- In a serving robot the head turns on a steel post and is locked by one M5 set screw from the side. The head's collar is printed plastic; this part takes the screw's thrust for it.
- Post: 25.4 mm across, with a groove 5.5 mm wide and 1 mm deep for the screw's tip.
- Datum: the collar's underside. The groove's middle lies 6.8 mm above it.
- The part sits in the collar from below and turns with it. Room: 38 mm across, 20 mm high, which leaves a wall of 3 mm in the collar's hub, 44 mm across.
- The post must turn freely when the screw is slack.
- Thrust: about 1 kN, standing for months and renewed whenever staff turn the head.
- Dry; 60 a year.

Plastic under a standing thrust creeps, and the head would work loose. A steel ring closes the force on itself: the screw pushes on the post, the post on the far side of the ring, and the collar feels nothing.

It is a slice of mild steel bar, 34.9 mm across and 14 mm long, turned, tapped and zinc plated. The bore is 25.7 mm, which leaves 0.3 mm for free turning. The wall is then 4.6 mm, nearly six turns of M5, so the thread stands repeated tightening.

The threaded hole lies 6.8 mm from the lower end, opposite the groove and close to the ring's middle. Both ends are chamfered 0.5 mm, so that the ring slides onto the post. It is bonded into the collar, and the screw, passing through the collar's wall, pins the two together as well.

CAD program (CadQuery, mm):

```python
"""Lock ring."""

import cadquery as cq

DECK_Z = 943
COLLAR_GAP = 1.2
LOCK_Z = 951
LOCK_RING_D, LOCK_RING_L, LOCK_RING_PLAY = 34.9, 14, 0.3
COLLAR_Z = DECK_Z + COLLAR_GAP
SLEEVE_BEVEL = 0.5
POST_D = 25.4

ring = (
    cq.Workplane("XY")
    .circle(LOCK_RING_D / 2)
    .circle((POST_D + LOCK_RING_PLAY) / 2)
    .extrude(LOCK_RING_L)
    .edges("%CIRCLE")
    .chamfer(SLEEVE_BEVEL)
)
screw_hole = (
    cq.Workplane("YZ", origin=(0, 0, LOCK_Z - COLLAR_Z))
    .circle(2.5)
    .extrude(LOCK_RING_D)
)  # M5

result = ring.cut(screw_hole)
```
